- Rear half of a folding display's housing. With the front half it grips the hinge shaft.
- Datum: hinge axis, in the seam plane; x across, y up the screen, z to the rear.
- Front half: 119.4 wide, y -92.5 to -15.5, with a tongue 45.4 wide that runs up round the axis. Its eight bosses, 4.6 across, stand 2.5 past the seam at (±55.2, -20.5), (±55.2, -87.5), (±15, -9) and (±27, -19.2); 2.2 x 6.5 tapping screws enter them from behind.
- Shaft: hexagon, 7 across flats, two flats parallel to the seam. It passes 0.3 N m to the housing.
- A flat cable leaves rearward just below the shaft, through an opening 16 wide.
- When folded, screw heads on the case lie at z 6.7.
- Outdoors, handled daily; 1,500 a year.

The room behind sets the depth: 6.5 mm, which clears the screw heads by 0.2. It is a PC-ABS moulding with 2 mm walls, parted at the seam, so everything inside is formed in one direction.

The shaft must not slip. Its seat is cut for 6.94 mm across flats in a pair of shells, against 7 on the shaft, so the screws draw both halves tight. The tongue's two end walls carry the hexagon. Two ribs continue the tongue's sides down the whole back, because the hinge load enters the wide panel there. Four ribs inside the tongue share the torque: the end walls alone would grip the shaft over only 4 mm, and the ribs make it 8.8. They are 1.2 mm thick, at x ±10 and ±15, from the rear wall to the seam and from y -6.2 to the tongue's top, with the seat cut through them; the front half's designer is asked for the same four.

Each screw place has a 7.8 mm post that starts 2.5 mm behind the seam, where the front half's boss lands on it. The 5 mm cut in front of the post only makes room for the boss; it has no wall of its own and does not line up the halves. Only the shaft and the screws do: a 2.2 mm screw in a 2.5 mm hole has 0.15 mm of play all round, and the seam can step by about as much. A wall round the cut would not better this, because 5 mm round a 4.6 mm boss leaves 0.2 mm, so the posts do without one. In each post the screw head is sunk 2.1 mm, so nothing stands out toward the case. The cable's opening is 16 x 6.5, from y -13 to -6.5.

CAD program (CadQuery, mm):

```python
"""Display back."""

from math import cos, radians, sin, tan
import cadquery as cq

SIDES = (1, -1)  # right, left
DRAFT = 0.7
SHUT_OFF = 3
WALL = 2
HALF = 61
FLEX_SLOT = (90, 16, 8)
DEPTH = 6.5
SCREEN_HALF = 59.7
SCREEN_SPAN = (-92.5, -15.5)
TONGUE = 22.7
CORNER_SCREWS = [(s * 55.2, y) for s in SIDES for y in (-20.5, -87.5)]
SHELL_SCREWS = CORNER_SCREWS + [(s * x, y) for s in SIDES for x, y in ((15, -9), (27, -19.2))]
HEX_AF = 7
EAR_X = 23.3


def pad(x0, x1, y0, y1, z0, z1, r=0, draft=0):
    """A block that narrows by the draft from z0 toward z1."""
    profile = cq.Sketch().rect(abs(x1 - x0), abs(y1 - y0))
    if r:
        profile = profile.vertices().fillet(r).reset()
    return (
        cq.Workplane("XY", origin=((x0 + x1) / 2, (y0 + y1) / 2, z0))
        .placeSketch(profile)
        .extrude(z1 - z0, taper=draft)
    )


def posts(points, d, z0, z1, draft=0):
    """Round bosses or holes, d across at z0."""
    end = d / 2 - (z1 - z0) * tan(radians(draft))
    if draft:
        post = cq.Solid.makeCone(d / 2, end, z1 - z0)
    else:
        post = cq.Solid.makeCylinder(d / 2, z1 - z0)
    return (
        cq.Workplane("XY", origin=(0, 0, z0))
        .pushPoints(points)
        .eachpoint(lambda loc: post.moved(loc), True)
    )


def polar(centre, r, angle):
    return centre[0] + r * cos(radians(angle)), centre[1] + r * sin(radians(angle))


def shell_body(inset):
    """Half of the display's housing, from the seam outward."""
    y0, y1 = SCREEN_SPAN
    body = (
        pad(inset - SCREEN_HALF, SCREEN_HALF - inset, y0 + inset, y1 - inset, 0, DEPTH - inset, 5 - inset, 1)
        .faces(">Z")
        .edges()
        .chamfer(2.2 - inset / 2)
    )
    r = DEPTH - inset
    tongue = (
        cq.Workplane("YZ", origin=(-TONGUE, 0, 0))
        .moveTo(y1 - 6, 0)
        .lineTo(r, 0)
        .threePointArc(polar((0, 0), r, 45), (0, r))
        .lineTo(y1 - 6, r)
        .close()
        .extrude(2 * TONGUE)
        .intersect(pad(inset - TONGUE, TONGUE - inset, y0, 2 * DEPTH, 0, DEPTH, draft=1))
    )
    return body.union(tongue)


def shaft_seat():
    r = (HEX_AF - 0.06) / 2  # the screws draw the shells tight on the hexagon
    corner, flat = r / cos(radians(30)), r * tan(radians(30))
    return (
        cq.Workplane("YZ", origin=(-HALF, 0, 0))
        .polyline([(corner, 0), (flat, r), (-flat, r), (-corner, 0)])
        .close()
        .extrude(2 * HALF)
        .intersect(pad(-EAR_X - 1, EAR_X + 1, -DEPTH, DEPTH, 0, DEPTH, draft=2 * SHUT_OFF))
    )


def half_shell():
    """Shell with the seat of the hinge shaft."""
    shell = shell_body(0).cut(shell_body(WALL))
    core = shell_body(WALL / 2)
    for x in (-15, -10, 10, 15):  # ribs that share the shaft's torque
        shell = shell.union(pad(x - 0.6, x + 0.6, -6.2, DEPTH, 0, DEPTH, draft=-0.5).intersect(core))
    return shell.cut(shaft_seat())


# the tongue's walls run on as ribs
right, left = [
    pad(s * (TONGUE - 1.7), s * (TONGUE - 0.3), SCREEN_SPAN[0], SCREEN_SPAN[1], 0, DEPTH, draft=-0.5)
    for s in SIDES
]
supports = right.union(left).union(posts(SHELL_SCREWS, 7.8, 2.5, DEPTH)).intersect(shell_body(WALL / 2))

result = (
    half_shell()
    .union(supports)
    .cut(posts(SHELL_SCREWS, 5, 0, 2.5, DRAFT))
    .cut(posts(SHELL_SCREWS, 2.5, 2.5, DEPTH))
    .cut(posts(SHELL_SCREWS, 4.6, 4.4, DEPTH))
    .cut(pad(-FLEX_SLOT[1] / 2, FLEX_SLOT[1] / 2, -13, -6.5, DEPTH - WALL, DEPTH, 2))
)
```
